- Cools the output rectifier of a 75 W power supply: 4 W, continuous.
- Datum: x from the middle of the sink's length, y back from the rectifier's mounting face, z up from the board.
- Rectifier: insulated TO-220 case, flat against y = 0. Its M3 screw enters at x = 12, z = 17 and reaches 4 mm past that face.
- Board: M3 screws from below at x = ±22, y = 10, reaching z = 4.4.
- Room: x from -32 to 31, y up to 17, z up to 30, between a connector, a board screw, the rear wall and the cover.
- Air: moves gently along x, up to 55 C at this spot.
- Limit: the mounting face stays at or below 100 C.
- Quantity: 4,000 a year; no tool may cost more than 3,000 euros.

The allowance is 45 K for 4 W. Taking 10 W/m2K in slow air, that needs about 89 cm2, more than a flat plate in this room offers. A finned aluminium extrusion in 6063 gives it, and 4,000 pieces are only 232 m of bar, sawn, drilled and tapped.

The section is 26 mm high and 16 mm deep: a 4 mm wall, a 4.5 mm foot and four 1.5 mm fins. The fins run along x, so air flows between them. At 58 mm long, about 100 cm2 stands in air, for a rise of 4 / (10 x 0.010) = 40 K, or 95 C. That is an estimate to be tested.

The gaps between fins are 4 mm wide and 12 mm deep, and 3.5 mm wide over the foot. The rectifier's hole comes out midway between two fins, so drill and tap run clear. The wall takes all 4 mm of that screw's reach, and the foot just covers the tips of the board screws.

The part in OpenSCAD (millimetres):

```openscad
// Secondary heat sink.

$fn = 96;

M3 = 3;
HS_H = 26;
HS_DEEP = 16;
HS_WALL = 4;
FIN_T = 1.5;
FIN_PITCH = 5.5;
FINS = 4;
HS_FOOT = 4.5;
HS_SCREW_Y = 10;
DEVICE_UP = 17;
SECONDARY_L = 58;
SECONDARY_FEET = [-22, 22];
SECONDARY_DEVICE = 12;

FILLET = 0.5;
eps = 0.01;

module sink_profile() {
    square([HS_WALL, HS_H]);
    square([HS_DEEP, HS_FOOT]);
    for (i = [0 : FINS - 1])
        translate([0, DEVICE_UP + (i - (FINS - 1) / 2) * FIN_PITCH - FIN_T / 2])
            square([HS_DEEP, FIN_T]);
}

// The device bears on the face at 0; the foot stands on the board.
module sink_body(length) {
    rotate([90, 0, 90])
        linear_extrude(height = length, center = true)
            // inner corners
            offset(r = -FILLET) offset(delta = FILLET)
                // outer corners
                offset(r = FILLET) offset(delta = -FILLET)
                    sink_profile();
}

length = SECONDARY_L;
feet = SECONDARY_FEET;
device = SECONDARY_DEVICE;

module foot_holes() {
    for (x = feet)
        translate([x, HS_SCREW_Y, -eps])
            cylinder(h = HS_FOOT + 2 * eps, d = M3);
}

module device_hole() {
    translate([device, -eps, DEVICE_UP])
        rotate([-90, 0, 0])
            cylinder(h = HS_WALL + 2 * eps, d = M3);
}

difference() {
    sink_body(length);
    foot_holes();
    device_hole();
}
```
